- Lower link of a left leg on a six-legged robot; it ends in the foot.
- Datum: elbow axis, x toward the foot joint 47 mm away; +y is the inside of the leg's loop.
- Elbow: turns on a 3 mm pin in the upper arm's 3.8 mm fork. The arm's end has a 3.3 mm radius, widens to a 5.4 mm radius at its root 32 mm away, and folds in from +y to 45°.
- Foot joint: the leg's second link has a 3.5 mm thick eye, bore 3.1, and is 5.2 wide, set 0.5 mm off the joint's axis toward the outside of the loop. It turns on a 3 m6 x 8 dowel pin held here, at 45 to 115° to this link.
- Floor contact: a 1 mm rubber strip, 6.8 wide, running at 7.5 mm radius about the foot joint.
- Room: 10 mm across the leg's plane.
- Loads: 2.4 N standing; 20 N sideways on the foot, shared with the second link.
- Indoor floors; 60 a year.

The foot rolls as the leg swings, so the shoe is round about the foot joint. Its body has a 7.2 mm radius, with a bed cut to 6.5 mm for the rubber, which then stands 0.3 mm proud. The bed's end shoulders keep the strip from creeping.

At the elbow the link thins by ramps to an eye 3.5 mm thick, with 0.15 mm on each side in the fork. At the foot it widens to 7.2 mm to hold a fork of its own, bored 2.97 mm to grip the pin. The slot opens toward the inside of the loop, where the second link swings.

Between them the shank is only 3.6 x 3.8 mm, with 5.2 x 5.4 mm at the elbow end. This is the weak spot: I estimate a little over 40 MPa under the sideways push, close to what printed PETG bears, so it must be tested. Solid printing on edge runs the layers along the shank. Eye and fork are reamed in one jig.

CAD program (FreeCAD, mm):

```python
"""Left foot link. x runs from the elbow to the foot joint; the inside of the loop is +y."""

import math
import FreeCAD as App
import Part
from FreeCAD import Vector

PLAY = 0.2
LEAD_IN = 0.3
ARM, LINK, FOOT_R = 32, 47, 7.5
ARM_T = 7.2
ROOT_R = 5.4
BOSS_R = 3.3
CHEEK_OUT, FORK_GAP, EYE_T, EYE_R, EYE_EDGE, EYE_RAMP = 1.6, 3.8, 3.5, 3.2, 0.4, 3
CHEEK_IN = ARM_T - CHEEK_OUT - FORK_GAP
PIVOT_D = 3
PIVOT_GRIP = 0.03
PIVOT_PLAY = 0.1
FORK_BORE, EYE_BORE = PIVOT_D - PIVOT_GRIP, PIVOT_D + PIVOT_PLAY
FOLD, SWING_GAP, SHOULDER = 45, 0.5, 4.8  # a joint folds to this inner angle
SHANK, COLLAR, COLLAR_L, TAPER_L, LINK_EDGE = (3.6, 3.8), (5.2, 5.4), 12, 2.5, 0.9
SHANK_BOW, COLLAR_BOW = 0.9, 0.5
ANKLE_L, HEEL_L = 15, 12
SHOE_ANGLES = (-125, 22)
PAD_ANGLES = (-110, 8)
PAD_T = 1
PAD_PROUD = 0.3


def polar(r, angle):
    return Vector(r * math.cos(math.radians(angle)), r * math.sin(math.radians(angle)), 0)


def holes(places, way, d, depth, mouth=None):
    """Holes from the given places along way, with a 90 degree mouth."""
    mouth = mouth or d + 2 * LEAD_IN
    tools = []
    for p in places:
        tools.append(Part.makeCylinder(d / 2, depth, p, way))
        tools.append(Part.makeCone(mouth / 2, d / 2, (mouth - d) / 2, p, way))
    return tools


def outline(points, z=0):
    """A closed polygon at height z."""
    corners = [Vector(p[0], p[1], z) for p in points]
    return Part.makePolygon(corners + corners[:1])


def prism(wire, z0, z1):
    """Extrudes a profile of the xy plane between two heights."""
    return Part.Face(wire).translated(Vector(0, 0, z0)).extrude(Vector(0, 0, z1 - z0))


def fork_holes(x):
    """Reamed in line through a fork whose gap is centred on z = 0, with a lead-in on the inner side."""
    return holes([Vector(x, 0, -FORK_GAP / 2 - CHEEK_IN)], Vector(0, 0, 1), FORK_BORE, ARM_T)


def shank(rows):
    """A link's bar through sections (x, width, thickness, outward bow, offset in z)."""
    sections = []
    for x, width, thick, bow, z in rows:
        corners = []
        for i, (sy, sz) in enumerate([(1, 1), (-1, 1), (-1, -1), (1, -1)]):
            y0 = -bow + sy * (width / 2 - LINK_EDGE)
            z0 = z + sz * (thick / 2 - LINK_EDGE)
            turn = [polar(LINK_EDGE, 90 * i + a) for a in (0, 45, 90)]
            corners.append([Vector(x, y0 + p.x, z0 + p.y) for p in turn])
        edges = []
        for i in range(4):
            edges.append(Part.Arc(*corners[i]).toShape())
            edges.append(Part.LineSegment(corners[i][2], corners[(i + 1) % 4][0]).toShape())
        sections.append(Part.Wire(edges))
    return Part.makeLoft(sections, True, True)


def eye(link, x, way):
    """Ramps the end at x down to a reamed eye, whose chamfers lead it into the fork. The link runs on toward way, and its partner folds in from +y."""
    lean = math.radians(FOLD) - math.asin((ROOT_R - BOSS_R) / ARM)
    reach = (BOSS_R + SWING_GAP + 3 * math.cos(lean)) / math.sin(lean)
    knee = (SHOULDER * math.sin(lean) - BOSS_R - SWING_GAP) / math.cos(lean)

    def relief(run, z):
        points = [(-5, -5), (SHOULDER + run, -5), (SHOULDER + run, knee), (reach + run, 3), (-5, 3)]
        return outline([(x + way * u, v) for u, v in points], z)

    for s in (-1, 1):
        ramp = Part.makeLoft([relief(0, s * EYE_T / 2), relief(EYE_RAMP, s * (COLLAR[1] / 2 + PLAY))], True, True)
        link = link.cut(ramp)
    boss = Part.makeCylinder(EYE_R, EYE_T, Vector(x, 0, -EYE_T / 2))
    boss = boss.makeChamfer(EYE_EDGE, [e for e in boss.Edges if isinstance(e.Curve, Part.Circle)])
    link = link.fuse(boss).removeSplitter()
    return link.cut(Part.makeCylinder(EYE_BORE / 2, 2 * ARM_T, Vector(x, 0, -ARM_T)))


ELBOW_END = [(0, *COLLAR, COLLAR_BOW, 0), (COLLAR_L, *COLLAR, COLLAR_BOW, 0), (COLLAR_L + TAPER_L, *SHANK, SHANK_BOW, 0)]


def pad_section(at, outer):
    angles = (PAD_ANGLES[0], sum(PAD_ANGLES) / 2, PAD_ANGLES[1])
    near, far = [[at + polar(r, a) for a in angles] for r in (FOOT_R - PAD_T, outer)]
    return Part.Wire([
        Part.Arc(*near).toShape(),
        Part.LineSegment(near[2], far[2]).toShape(),
        Part.Arc(*far).toShape(),
        Part.LineSegment(far[0], near[0]).toShape(),
    ])


inner, outer = -FORK_GAP / 2 - CHEEK_IN, FORK_GAP / 2 + CHEEK_OUT
ankle, shoe_r, at = (COLLAR[0], ARM_T, COLLAR_BOW, (inner + outer) / 2), FOOT_R - PAD_PROUD, Vector(LINK, 0, 0)
link = shank(ELBOW_END + [(LINK - ANKLE_L - TAPER_L - 1, *SHANK, SHANK_BOW, 0), (LINK - ANKLE_L, *ankle), (LINK, *ankle)])
link = eye(link, 0, 1)

# Shoe: heel, rounded sole and toe
sole = [at + polar(shoe_r, a) for a in (SHOE_ANGLES[0], sum(SHOE_ANGLES) / 2, SHOE_ANGLES[1])]
heel = Part.makePolygon([
    sole[2],
    at + polar(BOSS_R - 0.2, 80),
    Vector(LINK - HEEL_L, 0, 0),
    Vector(LINK - HEEL_L, -COLLAR[0] / 2, 0),
    sole[0],
])
shoe = prism(Part.Wire([Part.Arc(*sole).toShape()] + heel.Edges), inner, outer)
shoe = shoe.fuse(Part.makeCylinder(BOSS_R, ARM_T, at + Vector(0, 0, inner))).removeSplitter()
link = link.fuse(shoe).removeSplitter()

# Bed of the rubber pad, and the fork for the second link
link = link.cut(prism(pad_section(at, FOOT_R + 1), inner, outer))
half, near, far = COLLAR[0] / 2 + SWING_GAP, SHOE_ANGLES[1] + FOLD - 4, 180 - FOLD
slot = [at + polar(half, near - 90), at + polar(half, near - 90) + polar(12, near), at + polar(half, far + 90) + polar(14, far), at + polar(half, far + 90)]
link = link.cut(prism(outline(slot), -FORK_GAP / 2, FORK_GAP / 2))
link = link.cut(Part.makeCylinder(EYE_R + SWING_GAP, FORK_GAP, at + Vector(0, 0, -FORK_GAP / 2)))
for tool in fork_holes(LINK):
    link = link.cut(tool)

result = link.removeSplitter()
Part.show(result)
```
